- Thumb latch that stops a filter's bowl guard from turning out of the body. Datum: guard axis and the body's underside, z = 0; front view, x to the right.
- Guard: outer radius 30.8 mm, inner 27.6 mm. A slot 8 mm wide at x = 9 runs from z = -2.5 to -18.5. A recess 4.4 mm wide at x = 16.2, outside 29.1 mm radius, reaches down to z = -6.5.
- Body: pocket 4.3 mm wide at its mouth, at x = 16.2, from 29.1 to 32.3 mm radius, 3 mm deep.
- Spring: 3 mm outside, 2.3 mm inside, on the slot's floor at x = 9, 27.5 mm in front of the axis; 13.5 mm long when latched, 2 to 4 N upward.
- Pushed down 3.5 mm to release; must stay on the guard.
- A hand may twist the latched guard with 5 Nm. Index line on the guard at z = -5.
- Indoors, 5 to 50 °C, oil mist. 60,000 a year.

The latch slides dry under a thumb and snaps into place, so it is moulded in POM, drawn along its travel.

A curved plate, 15 mm wide and about 1.3 mm thick, follows the guard. A ledge at its lower end stands out to 34 mm radius for the thumb, with a sunk arrow above it. A ridge at z = -5 lines up with the guard's index when latched.

The tongue rises 2.5 mm into the body's pocket, so 3.5 mm of travel clears it by 1 mm. Twisting with 5 Nm at 30.7 mm radius puts 163 N on its 12 mm² root, or 14 MPa of shear.

Two legs, 12.5 mm high in the 16 mm slot, set the travel. Their barbs catch about 0.6 mm behind the guard's wall. The legs are only about 4 mm long, so snapping in strains them hard and must be tested. Between them a 7 mm pin carries the spring.

CAD program (build123d, mm):

```python
"""Release slide. Its origin is on the guard's axis, about which it is curved."""

from math import radians, sqrt, tan
from build123d import *

DRAFT = 0.6
DIE_DRAFT = 2
PLAY = 0.2
GUARD_R = 30.8
GUARD_WALL = 2.5
INDEX_Z = -5
WING_R = 27.6
END_PLAY = 0.3
SLIDE_X, SLIDE_W, SLIDE_H, SLIDE_T, THUMB_R = 11, 15, 20.5, 1.4, 34
SLOT_X, SLOT_W, SLOT_H, SLIDE_TRAVEL, LATCH_SPRING_Y, LATCH_SEAT = 9, 8, 16, 3.5, -27.5, 5
TONGUE_X, TONGUE_R, TONGUE_W, TONGUE_H = 16.2, 29.3, 4, 2.5
UNDER = (Align.CENTER, Align.CENTER, Align.MAX)
CUT, COMMON = Mode.SUBTRACT, Mode.INTERSECT


def lean(length, angle=DRAFT):
    return length * tan(radians(angle))


def turned(*points):
    """An outline of (radius, height) revolved about z; a third number rounds that corner."""
    with BuildPart() as part:
        with BuildSketch(Plane.XZ) as outline:
            Polygon(*[p[:2] for p in points], align=None)
            for r, z, radius in (p for p in points if len(p) == 3):
                fillet(outline.vertices().sort_by_distance((r, z, 0))[0], radius)
        revolve(axis=Axis.Z)
    return part.part


def tapered(plane, centre, width, height, depth, draft=DRAFT):
    """A drafted rectangular pad that stands on a plane."""
    with BuildPart() as part:
        with BuildSketch(), Locations(centre):
            Rectangle(width, height)
        extrude(amount=depth, taper=draft)
    return plane * part.part


def tongue(play=0):
    """The latch's tongue, or with play the pocket that takes it."""
    inner, outer, root, tip = TONGUE_R - play, GUARD_R + SLIDE_T - 0.1 + play, -GUARD_WALL, TONGUE_H + 2 * play
    slope = lean(tip - root, DIE_DRAFT)
    with BuildPart() as part:
        add(turned((inner, root), (outer, root), (outer - slope, tip), (inner + slope, tip)))
        add(tapered(Plane.XY.offset(root), (TONGUE_X, -GUARD_R), TONGUE_W + 2 * play, GUARD_R, tip - root, DIE_DRAFT), mode=COMMON)
    return part.part


inner, outer, leg_h = GUARD_R + 0.1, GUARD_R + PLAY + SLIDE_T, SLOT_H - SLIDE_TRAVEL

def front(radius, x):
    return x, -sqrt(radius**2 - x**2)

with BuildPart() as arrow:  # sunk in its face: down to release
    with BuildSketch(Plane.XZ), Locations((SLIDE_X, 5.5 - SLIDE_H)):
        Polygon((0, 0), (2, 2), (0.4, 2), (0.4, 4.5), (-0.4, 4.5), (-0.4, 2), (-2, 2), align=None)
    extrude(amount=THUMB_R)
    Cylinder(outer - 0.2, 2 * SLIDE_H, mode=CUT)
with BuildPart() as slide:
    add(turned((inner + 0.2, -SLIDE_H), (THUMB_R, -SLIDE_H), (THUMB_R - 0.1, 2.2 - SLIDE_H, 1), (outer, 4.5 - SLIDE_H), (outer - 0.15, INDEX_Z - 0.6),
               (outer + 0.05, INDEX_Z), (outer - 0.15, INDEX_Z + 0.6), (outer - 0.2, -2 * END_PLAY), (inner, -2 * END_PLAY)))
    add(tapered(Plane.XY.offset(-SLIDE_H), (SLIDE_X, -GUARD_R), SLIDE_W, GUARD_R, SLIDE_H), mode=COMMON)
    add(arrow.part, mode=CUT)
    add(tongue())
    # Barbed legs that run in the track, and the spring's seat and pin
    with BuildSketch(Plane.XY.offset(-GUARD_WALL)):
        for way in (1, -1):
            x, barb = SLOT_X + way * (SLOT_W / 2 - 0.1), WING_R - 0.1
            Polygon(*[front(inner + 0.5, x - way * 1.2), front(inner + 0.5, x), front(barb, x), front(barb, x + way * 0.7), front(barb - 0.6, x + way * 0.7),
                      front(barb - 2, x - way * 0.2), front(barb - 2, x - way * 1.1)][::way], align=None)
    extrude(amount=-leg_h, taper=0.5)
    with Locations((SLOT_X, LATCH_SPRING_Y - 0.5, -GUARD_WALL)):
        Box(3.2, 4.2, LATCH_SEAT - GUARD_WALL, align=UNDER)
    with Locations((SLOT_X, LATCH_SPRING_Y, -LATCH_SEAT)):
        Cone(0.8, 1, 7, align=UNDER)

result = slide.part
```
